When a robot drives up to its charger, sprung pins press on two metal pads in its nose. Design the pad.

- It carries 20 A at 29 V, for hours, and is touched several times a day. It must not tarnish under disinfectant.
- It sits in a plastic block, in a round-ended pocket 68.2 × 17.2 mm and 15.5 mm deep. Its face lies 3.5 mm below the block's face, out of reach of flat objects.
- The pocket's floor is 4.5 mm thick. It has two 4.5 mm holes, 40 mm apart, for M4 × 10 screws from behind, and a 13 mm hole in the middle.
- The charging lead ends in an M4 ring terminal, 10 mm across, fitted from behind. Its joint must not loosen as the plastic creeps.

Quantity: 100 a year.

Copper carries the current with little heat, and 8 µm of nickel keeps the touched face from tarnishing. At 100 a year each pad is milled from bar.

The body is 68 × 17 mm with round ends, 0.2 mm under the pocket. Its 12 mm thickness is the pocket's 15.5 mm less the 3.5 mm that the face must lie back.

A boss on the back, 12 mm across and 5 mm high, passes through the middle hole and stands 0.5 mm proud of the block. The ring terminal is clamped on this boss, metal on metal, so creep in the plastic can't slacken the electrical joint. The two outer screws only hold the pad in place.

All three M4 threads are blind and 7 mm deep. The outer screws use 10 − 4.5 = 5.5 mm of that, and the holes end about 2 mm short of the contact face, which stays whole.

The part in build123d (millimetres):

```python
"""Docking contact."""

from functools import cache
from math import radians, tan
from build123d import *

SIDES = (1, -1)
PITCH = {3: 0.5, 4: 0.7, 5: 0.8, 6: 1, 8: 1.25}
CONTACT = (68, 17, 12)
CONTACT_HOLES = 40
CONTACT_THREAD = 7
CONTACT_BOSS = (12, 5)  # stands through the block, for the lead's lug
UP = (Align.CENTER, Align.CENTER, Align.MIN)
DOWN = (Align.CENTER, Align.CENTER, Align.MAX)


def drill(places, d, depth):
    """Holes into the piece that is being built, down the z of each place."""
    with Locations(*places):
        Cylinder(d / 2, depth, align=DOWN, mode=Mode.SUBTRACT)


def blind_thread(places, d, depth):
    """Blind tapped holes: the thread, three pitches of core hole and the drill's point."""
    core, deep = (d - PITCH[d]) / 2, depth + 3 * PITCH[d]
    drill(places, d, depth)
    drill(places, 2 * core, deep)
    with Locations(*[at * Pos(0, 0, -deep) for at in places]):
        Cone(0, core, core / tan(radians(59)), align=DOWN, mode=Mode.SUBTRACT)


CONTACT_SCREWS = [Pos(s * CONTACT_HOLES / 2, 0) for s in SIDES]


@cache
def make_docking_contact():
    """z = 0 is its back, which takes the screws. The lead's lug lies on its boss, clear of the block."""
    with BuildPart() as contact:
        with BuildSketch():
            SlotOverall(*CONTACT[:2])
        extrude(amount=-CONTACT[2])
        Cylinder(CONTACT_BOSS[0] / 2, CONTACT_BOSS[1], align=UP)
        blind_thread([Pos(0, 0, CONTACT_BOSS[1]), *CONTACT_SCREWS], 4, CONTACT_THREAD)
    return contact.part


result = make_docking_contact()
```
